Each of three portal frames in an outdoor stand for pipe-welding tools needs a rail across its top. It joins two tubular uprights, 50.8 mm wide and 31.75 mm deep, whose outer faces are 635 mm apart and whose insides are closed at the foot with no vent. A round rest, 47.6 mm across, runs from front to back 283 mm left of the stand's middle: it butts against the rails of the two taller frames with its axis 24 mm below their tops, lies on the rail of the lower frame between them, and brings down up to 1.04 kN from a 106 kg tool; with 200 stands a year, that makes 600 rails.

The same rail serves all three frames. It is 50.8 x 31.75 mm S235 tube like the uprights, sawn at 45 degrees at both ends, 635 mm long on top and 533.4 mm underneath. Equal sections let the mitres meet all round, so no tube end is left open to the rain and none needs a cap.

A 1.5 mm wall is enough because the load hardly bends the rail. The rest lies 283 mm from the middle, and the upright below reaches from 266.7 to 317.5 mm, so the tool's weight goes almost straight down into it.

The mitres leave rail and uprights open to each other inside. One 4 mm breather, half way along the rail's rear face, therefore vents the whole portal while it is welded shut. The rail is MIG welded and powder coated with the stand.

CAD program (OpenSCAD, mm):

```openscad
// Top rail.

$fn = 96;

TUBE_W = 50.8;
TUBE_T = 31.75;
TUBE_WALL = 1.5;
TUBE_R = 3;
STAND_W = 635;
BREATHER_D = 4;
eps = 1;

module rounded_rectangle(width, height, r) {
    offset(r = r)
        square([width - 2 * r, height - 2 * r], center = true);
}

// Tube along z from 0, its width along x; both ends are mitred, longest at +x.
module box_tube(length, width = TUBE_W) {
    intersection() {
        translate([0, 0, -eps])
            linear_extrude(length + 2 * eps)
                difference() {
                    rounded_rectangle(width, TUBE_T, TUBE_R);
                    rounded_rectangle(width - 2 * TUBE_WALL, TUBE_T - 2 * TUBE_WALL, TUBE_R - TUBE_WALL);
                }
        rotate([90, 0, 0])
            linear_extrude(TUBE_T + 2 * eps, center = true)
                polygon([
                    [-width / 2 - eps, width + eps],
                    [width / 2 + eps, -eps],
                    [width / 2 + eps, length + eps],
                    [-width / 2 - eps, length - width - eps]
                ]);
    }
}

difference() {
    box_tube(STAND_W);
    translate([0, 0, STAND_W / 2])
        rotate([-90, 0, 0])
            cylinder(d = BREATHER_D, h = TUBE_W);
}
```
